A show rover's arm stands on a 15 mm aluminium plate, which is screwed down on two steel cross beams of the welded chassis. Each screw needs a thread in its beam.

- Beam: square tube 40 × 40 × 2 mm, S235, closed at both ends.
- Screws: M8, from above; 20 mm of each reaches below the beam's top face.
- Positions on each beam: 319 and 371 mm to either side of its middle, on the centre line.
- On the front beam an 8 mm dowel stands 22 mm from each screw.
- The plate must lie flat on the beam's top.
- Load: with the arm level, up to 0.8 kN of pull on a screw.
- The frame is welded, then coated. Indoor use.
- 16 a year.

The beam's 2 mm wall would hold only 1.6 turns of an M8 thread, and nobody can reach a nut inside. So a solid bar passes through both walls and is welded at each end. S235 matches the tube and welds to it.

The bar is 12 mm across and 40 mm long, the beam's full height. It leaves 12 mm of wall between itself and the dowel's hole. Round the thread it has 63 mm² of steel. Tightening the screw to 8 kN, ten times the load, puts 127 MPa on it, so the torque must be set.

The thread is 22 mm deep for the screw's 20. Its drilling stops 15.5 mm short of the lower end, which stays solid. Sawing and drilling are all the shape needs. The thread is cut last, once the weld is dressed flush, because welding and grinding would spoil a finished one.

CAD program (CadQuery, mm):

```python
"""Tapped sleeve. Takes a slew plate's screw from above; welded in, dressed flush and then tapped.

Drawn lying along x, with its middle at the origin: +x is up, and x = 20 is the beam's top face.
"""

import cadquery as cq

PITCH = {2: 0.4, 3: 0.5, 4: 0.7, 5: 0.8, 6: 1, 8: 1.25, 10: 1.5, 12: 1.75}
TUBE = 40
SLEEVE_D = 12
SLEW_THREAD = 22


def tapped(body, d, face, depth):
    """Blind thread from a face, drilled two pitches deeper."""
    body = body.faces(face).workplane(origin=(0, 0, 0)).hole(d, depth)
    return body.faces(face).workplane(origin=(0, 0, 0)).hole(d - PITCH[d], depth + 2 * PITCH[d])


sleeve = cq.Workplane("YZ").circle(SLEEVE_D / 2).extrude(TUBE / 2, both=True)
sleeve = tapped(sleeve, 8, ">X", SLEW_THREAD)

result = sleeve
```
